A drone's landing leg leaves a level bracket at 29° from vertical, in a metal socket of 25 mm diameter, and this part props the socket against the bracket's outer tip. From the point where the socket's axis meets the bracket's underside, the tip's 3.4 mm hole lies 41 mm outward, in plate 4 mm thick, for a 2.9 x 13 mm tapping screw from above. An M3 x 35 bolt with a lock nut crosses the socket 74 mm down its axis, level and square to the splay. Hard landings push the leg up with 200 N, 140 mm outward of its root; the socket's own screws share that load. Outdoor use; 400 a year.

A leg that is pushed up and outward closes the angle between socket and bracket, so the brace works mainly in compression. Plastic will do. A strut that runs at 29 degrees into a ring is awkward to machine, and PA12 printed from powder needs no tool at this volume. It is painted orange.

The strut is 12 x 10 mm and drops straight from the bracket's tip, with a 2.3 mm pilot hole 10 mm deep for the screw. The ring is 11 mm long and bored 25.3 mm, so it slides up the socket. That bore continues through the strut, which therefore lies along the socket's flank.

Two flats 30 mm apart seat the bolt's head and nut, and leave the 35 mm bolt enough length for the nut. The bolt keeps the ring from sliding. The strut thins to about 2 mm in its middle where it runs into the ring; that spot needs a load test.

CAD program (build123d, mm):

```python
"""Leg brace. A strut from the bracket's tip down to a ring round the socket's mouth."""

from build123d import *

DOWN = (Align.CENTER, Align.CENTER, Align.MAX)
M3_CLEAR = 3.4
ST_PILOT = 2.3
LEG_Y, LEG_SPLAY = 85, 29
LEG_SOCKET_D = 25
LEG_BOLT = 74
BRACE_Y, BRACE_SIZE, BRACE_RING, BRACE_GRIP = 126, (12, 10), 11, 30


def blind(d, depth):
    Cylinder(d / 2, depth, align=DOWN, mode=Mode.SUBTRACT)


ring = Plane(Rot(LEG_SPLAY, 0, 0)).offset(-LEG_BOLT)
with BuildPart() as brace:
    with BuildSketch():
        with Locations((0, BRACE_Y - LEG_Y)):
            RectangleRounded(*BRACE_SIZE, 3)
    extrude(amount=-LEG_BOLT)
    split(bisect_by=ring)
    with BuildSketch(ring):
        Circle(BRACE_GRIP / 2 + 0.6)
        Rectangle(BRACE_GRIP, 2 * BRACE_GRIP, mode=Mode.INTERSECT)
    extrude(amount=BRACE_RING / 2, both=True)
    with Locations(ring):
        Cylinder(LEG_SOCKET_D / 2 + 0.15, 2 * LEG_BOLT, mode=Mode.SUBTRACT)
        Cylinder(M3_CLEAR / 2, 2 * BRACE_GRIP, rotation=(0, 90, 0), mode=Mode.SUBTRACT)
    with Locations((0, BRACE_Y - LEG_Y, 0)):
        blind(ST_PILOT, 10)

result = brace.part
```
